Inside the round column of a robot, a harness of 34 mm has to be anchored before it rises through the middle and twists with the robot's swing. This part gives it that anchorage. Positions are from the column's axis, x ahead and y to the left. The bore is 484 mm, and the part's underside lies 108 mm above the floor. At that height the wall is open from 154° to 206° and from 65° to 115°, counted from x. Three M6 screws enter from below: a harness clamp's at (-170, -70), a guide ring's at (20, -172) and an earth lug's at (-160, 130). The moving harness needs everything within 125 mm of the axis clear. Loads are the harness's own weight and twist. 120 a year, indoors.

All three screws lie near the wall on two sides of the bore, so the shelf is two strips, 40 mm wide, that cross where both reach the wall. One runs along x = -160 and the other along y = -172. The nearest edge is 140 mm from the axis, clear of the harness.

The strips meet the wall in three places, at about 132°, 227° and 314°. All three miss the openings, so each end can be welded to sound wall. A full disc with a hole would cross both openings and block the way in for the leads.

It is laser cut from 6 mm S235, which gives an M6 thread six turns. The outline follows the bore, drawn with 0.08 mm to spare. The column is rolled and less true than that, so the ends are dressed to fit, with gaps of up to 1 mm. A round edge in a round bore sets neither height nor turn. Before tacking, the shelf is laid on three 88 mm blocks on the 20 mm foot plate, and turned until the strip at x = -160 stands 37.5 mm from both inner edges of the opening at 180°.

CAD program (CadQuery, mm):

```python
"""Cable shelf, built about the column's axis; z = 0 is its underside, 108 mm above the floor."""

import cadquery as cq

WELD_GAP = 0.08                                # between a cut edge and a round wall; the welder dresses and bridges up to 1 mm, drawn nearly shut
COLUMN_OD = 508
COLUMN_WALL = 12
COLUMN_ID = COLUMN_OD - 2 * COLUMN_WALL

# in the column; for the harness and the frame's earth
SHELF_X = -160
SHELF_Y = -172
SHELF_WIDTH = 40
SHELF_T = 6
SHELF_CLAMP = (-170, -70)
SHELF_RING = 20
SHELF_EARTH = 130

SHELF_SCREWS = [SHELF_CLAMP, (SHELF_RING, SHELF_Y)]
FRAME_EARTH = (SHELF_X, SHELF_EARTH)

column_bore = cq.Workplane("XY").circle(COLUMN_ID / 2 - WELD_GAP).extrude(SHELF_T)

result = (
    cq.Workplane("XY")
    .moveTo(SHELF_X, 0)
    .rect(SHELF_WIDTH, COLUMN_OD)
    .extrude(SHELF_T)
    .moveTo(0, SHELF_Y)
    .rect(COLUMN_OD, SHELF_WIDTH)
    .extrude(SHELF_T)
    .intersect(column_bore)
    .faces(">Z")
    .workplane(origin=(0, 0, 0))
    .pushPoints(SHELF_SCREWS + [FRAME_EARTH])
    .hole(6)
)
```
